This is the plate between a 145 W processor and its cooling fins. The processor's lid is 45 mm wide and 52.5 mm long. Four M4 screws with 5 mm shoulders stand around it on a pattern 56 mm wide by 94 mm long, and springs of 7.8 mm outside diameter on those screws press the plate down with 240 N in total. Memory sockets on both sides leave 81.5 mm of width. On top comes a soldered fin stack 79 mm wide and 84 mm long, and two flattened heat pipes, 80 x 8 x 3 mm with round ends, must lie below it without lifting it. There are two plates in each server, so 6,000 a year.

Heat enters over 45 x 52.5 mm and has to reach fins almost 80 mm wide, so the plate is copper. It is 80 mm wide, which leaves 0.75 mm to the memory sockets on each side, and 106 mm long, which leaves 3.2 mm of metal beyond the screw holes.

The holes are 5.5 mm, so the plate slides freely on the 5 mm shoulders while the springs still have a rim to sit on. The springs stand 1 mm clear of the fins.

Two grooves 3 mm deep take the pipes flush with the top. They lie 12 mm either side of the middle, their full width above the processor, with 1.5 mm of copper beneath them.

The springs bend the plate over the processor's edge: 120 N x 20.75 mm gives about 11 MPa through the grooved section of the 4.5 mm plate, which is low for copper. It is milled from flat bar, and the processor's face is cut last to keep it flat.

The part in CadQuery (millimetres):

```python
"""Sink base."""

import cadquery as cq

SINK_HOLES = (56, 94)
SINK_HOLE = 5.5
BASE = (80, 106, 4.5)
HEAT_PIPE = (80, 8, 3)
HEAT_PIPE_X = (-12, 12)

grooves = (
    cq.Workplane("XY", origin=(0, 0, BASE[2] - HEAT_PIPE[2]))
    .pushPoints([(x, 0) for x in HEAT_PIPE_X])
    .rect(HEAT_PIPE[1] + 0.1, HEAT_PIPE[0] + 0.1)
    .extrude(HEAT_PIPE[2])
    .edges("|Z")
    .fillet(4)
)

base = (
    cq.Workplane("XY")
    .box(*BASE, centered=(True, True, False))
    .faces(">Z")
    .workplane()
    .rarray(*SINK_HOLES, 2, 2)
    .hole(SINK_HOLE)
    .cut(grooves)
)

result = base
```
